A robot's stop and start buttons need a flat seat on its curved back. To be packed, the robot is laid on its back and slides a little on the floor, and the buttons must not touch. Datum: the middle of the window in the back cover.

- Window: 70 x 31 mm, corner radius 8.5, in a 3 mm wall whose outside varies by a few tenths. The wall curves away by about 8 mm at 52 mm to each side.
- Stop button: 16 mm thread, 24 mm nut, 30 mm head that stands 18 mm off its seat.
- Start button: 12 mm thread, 18 mm nut that is 6 mm high, 16 mm rim.
- Lying down puts up to 200 N on this part. Sliding is along the robot's height.
- People strike the stop button hard.
- 50 a year, indoors.

One printed PA12 piece turns the curved wall into a flat seat and keeps the buttons off the floor.

The plate is 104 x 42 mm. Its back follows the cover with 0.3 mm to spare for the formed wall, and glue fills that. A spigot, 0.3 mm smaller than the window, locates it. Behind the buttons it is hollowed to a 2.5 mm face, so that both nuts find room side by side. The buttons are 32 mm apart, which leaves 9 mm between the stop's head and the start's rim. With the start button 3 mm further out, no spanner would get onto its nut: it lies in a hollow 5.5 mm deep, and its corners would pass the end wall by only 0.1 mm. Where it is, a socket of up to 27 mm across goes over the nut.

Two horns, 45 mm to each side, stand 24 mm out, 6 mm more than the stop button. Each is 8 mm thick and 26 high, with the long side in the direction of sliding. At 100 N and a friction of 0.5, the bending stress at the root is 50 × 24 / 901 = 1.3 MPa. Their ends are rounded so that they slide.

The model, in CadQuery:

```python
"""Stop plate. A flat seat for the stop and start buttons, where a standing person sees and strikes them; two horns keep them off the floor.

The origin is over the middle of the window, on the face of the seat, 4 mm outside the cover: x points to the robot's right, y up, z out.
The collar is the robot's upper cover; its rear half is the back cover.
"""

import math
import cadquery as cq

BOND = 0.1
COLLAR_SEAM_Y = 26
COLLAR_DRAFT = 1.3  # both halves leave their tools
COLLAR_REAR_ROWS = [(-30, 165, 152, 2.1), (5, 174, 184, 2.1), (40, 177, 195, 2.1), (75, 174, 191, 2.1), (110, 166, 180, 2.1)]
STOP_Y, STOP_Z, STOP_PLATE, STOP_WINDOW = 225, 54, (104, 42), (70, 31)  # high on the collar's back
REST_X, REST_T, REST_W, REST_H = 45, 8, 26, 24  # the robot lies on these two horns to fold its legs


def sin(degrees):
    return math.sin(math.radians(degrees))


def cos(degrees):
    return math.cos(math.radians(degrees))


def tan(degrees):
    return math.tan(math.radians(degrees))


def collar_wall_point(turn, z):
    """A point of the rear side wall, in the plate's frame; turn runs from 0 at the left seam to 180 at the right one."""
    rows = COLLAR_REAR_ROWS

    def column(k):
        return sum(r[k] * math.prod((z - q[0]) / (r[0] - q[0]) for q in rows if q is not r) for r in rows)
    half, length, full = column(1), column(2), column(3)
    reach = (abs(cos(turn)) ** full + abs(sin(turn)) ** full) ** (-1 / full)
    ahead = length * reach * sin(turn)
    across = (half - ahead * tan(COLLAR_DRAFT)) * reach * cos(turn)
    return cq.Vector(-across, z - STOP_Z, COLLAR_SEAM_Y + ahead - STOP_Y)


def collar_section(z, inset):
    """The level outline of the collar's back at height z, its wall moved in by inset along the normal."""
    def under(turn):
        across = collar_wall_point(turn + 0.01, z) - collar_wall_point(turn - 0.01, z)
        along = collar_wall_point(turn, z + 0.01) - collar_wall_point(turn, z - 0.01)
        normal = across.cross(along).normalized()
        level = cq.Vector(normal.x, 0, normal.z)
        return collar_wall_point(turn, z) - level * (inset / level.dot(level))
    turns = range(48, 133, 6)
    points = [under(turn) for turn in turns]
    wall = cq.Edge.makeSpline(points, parameters=[float(turn) for turn in turns])
    return cq.Wire.assembleEdges([wall, cq.Edge.makeLine(points[-1], points[0])])


STOP, START = (-12, 0), (20, 0)  # leaves room for a socket, up to 27 across, over the start's nut


def stop_prism(size, start, end):
    """The plate's rounded outline, drawn out from start to end along z."""
    outline = cq.Sketch().rect(*size).vertices().fillet(size[1] / 2 - 7)
    return cq.Workplane("XY", origin=(0, 0, start)).placeSketch(outline).extrude(end - start)


horn = (
    cq.Workplane("YZ")
    .placeSketch(cq.Sketch().rect(REST_W, 2 * REST_H).vertices().fillet(8))
    .extrude(REST_T / 2, both=True)
    .faces("<X or >X").edges().fillet(2)
)

collar = cq.Workplane(
    obj=cq.Solid.makeLoft([collar_section(z, -3 * BOND) for z in range(-40, 111, 10)])  # room for the formed wall to vary
)

plate = stop_prism(STOP_PLATE, -20, 0).faces(">Z").edges().fillet(2)
for s in (1, -1):
    plate = plate.union(horn.translate((s * REST_X, 0, 0)))
plate = (
    plate.cut(collar)
    .union(stop_prism([side - 3 * BOND for side in STOP_WINDOW], -8, -1))  # locates it in the collar's window
    .cut(stop_prism([side - 3 for side in STOP_WINDOW], -20, -2.5))
    .cut(cq.Workplane("XY").moveTo(*STOP).circle(16.5 / 2).extrude(-3))
    .cut(cq.Workplane("XY").moveTo(*START).circle(12.5 / 2).extrude(-3))
)

result = plate
```
